In a safe's boltwork, a crank moves a sliding plate through one pin, which also holds the end of a spring. Heights are from the crank's face, in mm.

- Crank: 4 thick, with a 7.1 hole. On its far side, an 18 mm bush has its axis 15 from the pin's axis.
- Slide: plate from height 11.1 to 13.6, with a slot 10.4 wide, in which the pin travels 4.4 lengthwise.
- Spring: hook of 0.6 wire at height 16.6, pulling sideways with 5 to 8 N. It must not slip off.
- A cover lies at height 21.6.
- Side force from the slide: 160 N in normal abuse; up to 880 N if the knob is forced, when the pin may bend but must not free the lock.
- Greased; 20,000 a year.

The slide loads the pin about 12.4 mm above the crank, so the root decides. At 160 N the moment is 2 N m. The 7 mm shank in the crank would see 59 MPa even without help from the shoulder above it. At 880 N the same sum gives about 320 MPa, near yield, which is acceptable for a forced knob: a bent pin doesn't lift the lock.

The body is 10 mm in diameter, for 0.4 mm of play in the slot. It is 14 mm long and so ends 0.4 mm beyond the slide. Above it a 5 mm stub carries the spring in a groove 1 mm wide and 4 mm in diameter. The stub ends at 18.6 mm, 3 mm short of the cover.

The pin is cold headed in C10C, with the groove rolled, then zinc plated. It is riveted into the crank: the 9 mm head passes the bush with 1.5 mm to spare, where an M6 nut, 11 mm over its corners, would leave only 0.5.

The part in FreeCAD (millimetres):

```python
"""Crank pin."""

import FreeCAD as App
import Part
from FreeCAD import Vector

PLATE = 2.5
BUSH_L = 11
END_PLAY = 0.4
CRANK_T = 4
CRANK_AT = BUSH_L + END_PLAY
CRANK_PIN_D, CRANK_RIVET, STUB_D, HOOK_GROOVE = 10, (7, 9, 2), 5, (4, 1)
POST_L = 26.5
SLIDE_AT = POST_L + PLATE
TOGGLE_AT = SLIDE_AT + 3


def rivet_tail(rivet, grip, peened):
    """The outline below a shoulder at z = 0: the head as peened, or the plain shank of the same volume."""
    shank, head, high = rivet[0] / 2, rivet[1] / 2, rivet[2]
    if peened:
        return [(0, -grip - high), (head, -grip - high), (head, -grip), (shank, -grip), (shank, 0)]
    end = -round(grip + high * (head / shank) ** 2, 1)
    return [(0, end), (shank, end), (shank, 0)]


HOOK_Z = [TOGGLE_AT - CRANK_AT - CRANK_T + side * HOOK_GROOVE[1] / 2 for side in (-1, 1)]


def crank_pin_profile(peened, groove=True):
    """Rivet, body, and the stub with the groove for the toggle spring's hook."""
    r, stub, root, (low, high) = CRANK_PIN_D / 2, STUB_D / 2, HOOK_GROOVE[0] / 2, HOOK_Z
    body, waist = SLIDE_AT + END_PLAY - CRANK_AT - CRANK_T, [(stub, low), (root, low), (root, high), (stub, high)] * groove
    return [*rivet_tail(CRANK_RIVET, CRANK_T, peened), (r, 0), (r, body), (stub, body), *waist, (stub, high + 1.5), (0, high + 1.5)]


peened = True
profile = crank_pin_profile(peened)

outline = Part.makePolygon([Vector(x, 0, z) for x, z in profile + profile[:1]])
result = Part.Face(outline).revolve(Vector(0, 0, 0), Vector(0, 0, 1), 360)
Part.show(result)
```
